Two side members carry the pivot of a foot lever between the front and rear panels of a steel cabinet. Design one that serves on either side; 600 are needed a year.

- The panels' inner faces are 404 mm apart, and the member ties them together.
- Its inner face is 105 mm from the cabinet's middle plane. Up to 12 mm is free outside that face.
- The pivot pin, 15.95 mm in diameter, runs across the cabinet 212 mm behind the front panel's inner face and 87 mm above the floor. It passes through both members, which must line up.
- The lever's bushed hub fills 209 mm between the two.
- With the lever pressed, the pin pushes down with 2,000 N, shared by both members.
- Nothing may hang lower than 40 mm above the floor here.

A beam of 404 mm with 1,000 N near its middle sees about 101 Nm. I choose S235 flat bar, 80 × 6 mm, set on edge and welded between the panels. At the section through the pivot hole the stress is about 22 MPa, so stiffness and weld length are generous.

The 16 mm hole lies 20 mm above the lower edge and 10 mm behind the middle of the length. The lower edge then comes 67 mm above the floor, clear of the limit. Because the hole goes straight through a plain bar, the same piece serves either side.

Welding pulls the cabinet slightly, and two holes drilled beforehand would no longer line up for the pin. So the bars are only sawn to length first, and both holes are drilled and reamed in line through the welded cabinet.

The model, in CadQuery:

```python
"""Bottom rail, about the middle of its length and height: x runs to the rear, y up.

PEDAL_Y counts from the front panel's outer face, 3 mm ahead of its inner face.
"""

import cadquery as cq

DEPTH = 410
T = 3  # sheet of the cabinet, and its inside bend radius
RAIL_H, RAIL_T, RAIL_L = 80, 6, DEPTH - 2 * T
PIN_UP = 20
PEDAL_Y = 215
BUSH_BORE = 16

BOTTOM_RAIL_HOLES = {BUSH_BORE: [(PEDAL_Y - DEPTH / 2, PIN_UP - RAIL_H / 2)]}
length = RAIL_L
height = RAIL_H
t = RAIL_T
bores = BOTTOM_RAIL_HOLES

result = cq.Workplane("XY").box(length, height, t, centered=(True, True, False))
for d, points in bores.items():
    result = (
        result.faces(">Z")
        .workplane(origin=(0, 0, 0))
        .pushPoints(points)
        .hole(d)
    )
```
